- Left half of the guard over a table saw's blade. The work pushes it up and it falls back by its own weight. A right half meets it in the blade's plane.
- Datum: the hinge pin; distances forward and below.
- Hinge: 6 mm pin through a riving knife 2.5 mm thick and 29 mm across round the pin, centred on the blade's plane.
- Table surface: 93 below. Blade: 305 mm diameter, 3 mm kerf, axis 138 forward and 196 below.
- Work: up to 49 mm high, fed from the front.
- A flap hangs outside, its inner face 15.2 mm from the blade's plane, on a 6 mm pin 267 forward and 73 below.
- Three 3.5 mm tapping screws come from the right half: 51, 191 and 301 forward; 12, 31 and 28 below.
- Dust leaves through a hose of 38 mm bore, rising to the rear.
- The nose may swing by 5 mm at most to each side.
- 4,000 a year.

The guard must be light enough for the work to lift and tough enough for flying offcuts, so it is moulded in PC-ABS with 2.5 mm walls. Splitting it in the blade's plane lets each half leave its mould without undercuts, and gives half of the 38 mm dust port to each.

The nose is a ramp from table level up to 60 mm, so 49 mm work meets a slope and lifts the guard. Its lowest point is 267 mm forward, about 16 mm ahead of the teeth at table height. The shell is open below and behind for blade and knife.

The hinge hub is 28 mm across, and the two halves leave 0.3 mm of play on the knife. Over 344 mm to the nose that allows 0.3 / 28 x 344 = 3.7 mm of swing to each side. A 12 mm hub would allow 8.6 mm.

The side stands 15 mm from the blade's plane, just inside the flap. Three 8.5 mm bosses with 2.85 mm pilots take the screws. A flat on the port's rim gives the mould its gate.

The port's bore has a radius of 16.5 mm and the side stands only 15 mm out. If the port's outside ended with its bore, 38 mm from the rim, a slit 1.5 mm wide and 14 mm long would stay open where port and side meet, and leak dust. So the outside runs 2.5 mm further, to 40.5 mm from the rim, and shuts the slit with a full wall. The right half needs the same 40.5 mm, which is asked of its designer.

CAD program (FreeCAD, mm):

```python
"""Top guard left. The blade's plane is x = 0, y runs to the rear and z up; the hinge pin is at y = -99, z = 211."""

import math

import FreeCAD as App
import Part
from FreeCAD import Vector

DRAFT = 1.5
SHELL = 2.5
KNIFE_T = 2.5
DECK = 118
HOOD_PIN = (-99, 211)
HOOD_HUB = 28
HOOD_W = 15
HOOD_PLAY = 0.3
HOOD = [(-83, 231), (-83, 196), (-158, 186), (-158, 158), (-366, DECK - 0.2), (-443, 178), (-396, 202), (-255, 191), (-215, 197)]  # the work lifts it by the ramp; the sole rises behind, so it rides on its nose
FLAP_PIN = (-366, 138)
PORT, PORT_D = ((-214, 186), (-140, 266)), 38
PORT_LAND = -154, 278  # y, z of a flat on the port's rim, for the gate
HOOD_SCREWS = ((-150, 199), (-290, 180), (-400, 183))


def poly(points, r, by, x):
    """The wire through clockwise (y, z) points, its corners rounded by r, then inset."""
    points = [Vector(x, y, z) for y, z in points]
    corners = []
    for a, b, c in zip(points[-1:] + points[:-1], points, points[1:] + points[:1]):
        u = (b - a).normalize()
        v = (c - b).normalize()
        m = u.cross(Vector(1, 0, 0))  # the normals point into the outline
        n = v.cross(Vector(1, 0, 0))
        inward = (m + n) * (1 / (1 + m.dot(n)))
        if r:
            bend = r if u.cross(v).x < 0 else -r  # negative in a hollow corner
            centre = b + inward * bend
            corners.append([centre - k * (bend - by) for k in (m, (m + n).normalize(), n)])
        else:
            corners.append([b + inward * by])

    edges = []
    for corner, following in zip(corners, corners[1:] + corners[:1]):
        if r:
            edges.append(Part.Arc(*corner).toShape())
        edges.append(Part.makeLine(corner[-1], following[0]))
    return Part.Wire(edges)


def prism(points, depth, taper=DRAFT, r=0, wall=0):
    """The outline, in (y, z), drawn from the middle plane to the left. It narrows by the taper."""
    narrowing = depth * math.tan(math.radians(taper))
    return Part.makeLoft(
        [poly(points, r, wall, 0), poly(points, r, wall + narrowing, -depth)], True, True
    )


def discs(d, centres, start, end, taper):
    length = abs(end - start)
    end_r = d / 2 - length * math.tan(math.radians(taper))
    return [
        Part.makeCone(d / 2, end_r, length, Vector(start, y, z), Vector(end - start, 0, 0))
        for y, z in centres
    ]


def hood_body(wall=0):
    (ay, az), (by, bz) = PORT
    r = PORT_D / 2 - wall
    mouth = Vector(0, by, bz)
    along = Vector(0, ay - by, az - bz).normalize()
    across = along.cross(Vector(1, 0, 0)) * r
    arc = Part.Arc(mouth + across, mouth + Vector(-r, 0, 0), mouth - across).toShape()
    half_disc = Part.Face(Part.Wire([arc, Part.makeLine(mouth - across, mouth + across)]))
    port = half_disc.extrude(
        along * (38 + SHELL - wall)  # the outside runs on past the bore, which shuts the step to the side
    )
    duct = [(by - 22 + 14 * k, bz - 24 - 13 * k) for k in (-1, 1)]
    hood = (
        prism(HOOD, HOOD_W - wall, r=6, wall=wall)
        .fuse(prism([*duct, (-205, 170), (-235, 188)], HOOD_W - wall, wall=wall))
        .removeSplitter()
    )
    side = min(hood.Faces, key=lambda face: face.CenterOfMass.x)
    hood = hood.makeFillet(3.2 - wall, side.Edges)
    return port.fuse(hood).removeSplitter()


body = hood_body().cut(hood_body(SHELL))
body = body.cut(Part.makeBox(100, 100, 20, Vector(-50, PORT[1][0] - 50, PORT_LAND[1])))

# open below and behind
opening_depth = HOOD_W - SHELL - 0.01
opening = (
    prism([(-360, 100), (-360, 126), (30, 200), (30, 100)], opening_depth, 0.6)
    .fuse(prism([(-165, 100), (-165, 191), (-67, 205), (-67, 100)], opening_depth, 0.6))
    .fuse(prism([(-116, 100), (-116, 240), (-78, 240), (-78, 100)], opening_depth, 0.6))
    .removeSplitter()
)
body = body.cut(opening)

# a wide hub on the knife keeps the nose from swinging sideways
body = body.fuse(discs(HOOD_HUB, [HOOD_PIN], 2 - HOOD_W, -(KNIFE_T + HOOD_PLAY) / 2, 1))
hub_ring = discs(HOOD_HUB - 4.4, [HOOD_PIN], -KNIFE_T / 2, SHELL - HOOD_W, 1)[0].cut(
    discs(11, [HOOD_PIN], -KNIFE_T / 2, SHELL - HOOD_W, -1)
)
body = body.cut(hub_ring)

body = body.fuse(discs(11.5, [FLAP_PIN], 1 - HOOD_W, 0, 1))
body = body.fuse(discs(8.5, HOOD_SCREWS, 1 - HOOD_W, 0, 1))
body = body.cut(discs(6.8, [HOOD_PIN, FLAP_PIN], 0, -HOOD_W, 0.6))
body = body.cut(discs(2.85, HOOD_SCREWS, 0, 2 - HOOD_W, 0.6))

result = body.removeSplitter()
Part.show(result)
```
